- Back half of a toy hippo's head. It nods on the body and carries snout and ears.
- Datum: centre of the head, with the snout's axis pointing forward and 16 degrees down.
- Body: a countersunk seat with a 5 mm rim, centred 10.5 mm straight below. The head must roll in it.
- Snout: a 21 mm ball centred 13 mm along the axis. It joins at a flat face 18.4 mm across, 6.8 mm along, with a tenon 7.4 mm in diameter and 4 mm long.
- Ears: two, 44 degrees to either side of upright. Each has a tenon of 7 by 4 mm with 1 mm rounded edges, its end 5.85 mm from the datum, the 4 mm measured fore and aft.
- A doubled 0.5 mm string comes up from the body and ends in a knot 2.6 mm thick, which must be hidden and can't be tied in place.
- Each ear may be pulled with 90 N or twisted with 0.34 N m.
- 30,000 a year.

The seat asks for a ball, and its rim 10.5 mm below the centre gives a diameter of 21.5 mm. Toward the snout a 5 mm hollow blend runs out to the flat joint face.

One socket, 7.5 mm across and 7.5 mm deep, does two jobs. The snout's tenon fills 4 mm of it, and the other 3.5 mm holds the knot. The string enters from below through a 1.5 mm hole, which the 2.6 mm knot can't pass; a small countersink eases its mouth.

The ears go into mortises of 7.1 by 4.1 mm, 5 mm deep, with round corners that a cutter can leave. The twist presses on their broad faces. The grain runs along the snout's axis, so those faces are close to end grain, where beech is strongest.

The head is turned from beech, drilled in a jig and milled for the ears. Its joint rim isn't tumbled, so that the seam closes.

The part in OpenSCAD (millimetres):

```openscad
// Head. The origin is its centre; z runs forward along the snout's axis, and up lies 16 degrees back from x.

$fn = 96;

HOLE_D = 1.5;
HEAD_D = 21.5;
MUZZLE_D = 21;
MUZZLE_OUT = 13;
BLEND_R = 5;
DROOP = 16;  // of the muzzle, below level
SOCKET_D = 7.5;
SOCKET_DEPTH = 7.5;
THROAT_SINK = 2;
EAR_T = 4;
EAR_EDGE = 1;
EAR_SPREAD = 44;
EAR_TENON_W = 7;
MORTISE_DEPTH = 5;  // keys the glued tenon in the head
GLUE_GAP = 0.1;
eps = 0.01;

function other_side(diagonal, side) = sqrt(pow(diagonal, 2) - pow(side, 2));

THROAT_L = (HEAD_D - SOCKET_D) / 2;
JOINT_Z = (pow(MUZZLE_OUT, 2) + pow(HEAD_D / 2 + BLEND_R, 2) - pow(MUZZLE_D / 2 + BLEND_R, 2)) / (2 * MUZZLE_OUT);
JOINT_R = other_side(HEAD_D / 2 + BLEND_R, JOINT_Z) - BLEND_R;
CROWN = [0, 90 + DROOP, 0];
THROAT = 180;
EAR_SEATS = [EAR_SPREAD, -EAR_SPREAD];

// Places children on the head's surface, z outward, at an angle from the crown.
module seat(a) {
    rotate(CROWN) rotate([a, 0, 0]) translate([0, 0, HEAD_D / 2]) children();
}

// Half section of a ball that runs out, through the blend, to the joint of head and muzzle.
module blended_ball(d, joint_z) {
    touch = atan2(joint_z, JOINT_R + BLEND_R);
    ball_steps = 36;
    blend_steps = 10;
    polygon(concat(
        [for (i = [0 : ball_steps])
            let (a = -90 + (touch + 90) * i / ball_steps)
            d / 2 * [cos(a), sin(a)]],
        [for (i = [1 : blend_steps])
            let (a = 180 + touch * (1 - i / blend_steps))
            [JOINT_R + BLEND_R, joint_z] + BLEND_R * [cos(a), sin(a)]],
        [[0, joint_z]]
    ));
}

module throat_hole() {
    translate([0, 0, -THROAT_L - 1])
        cylinder(h = THROAT_L + 1 + eps, d = HOLE_D);
    // 90 degree countersink
    translate([0, 0, -THROAT_SINK / 2])
        cylinder(h = THROAT_SINK / 2 + eps, r1 = 0, r2 = THROAT_SINK / 2 + eps);
}

module mortise() {
    r = EAR_EDGE + GLUE_GAP / 2;
    translate([0, 0, -MORTISE_DEPTH])
        linear_extrude(height = MORTISE_DEPTH + eps)
            offset(r = r) offset(delta = -r)
                square([EAR_T + GLUE_GAP, EAR_TENON_W + GLUE_GAP], center = true);
}

module head() {
    difference() {
        rotate_extrude() blended_ball(HEAD_D, JOINT_Z);
        translate([0, 0, JOINT_Z - SOCKET_DEPTH])
            cylinder(h = SOCKET_DEPTH + eps, d = SOCKET_D);
        seat(THROAT) throat_hole();
        for (a = EAR_SEATS) seat(a) mortise();
    }
}

head();
```
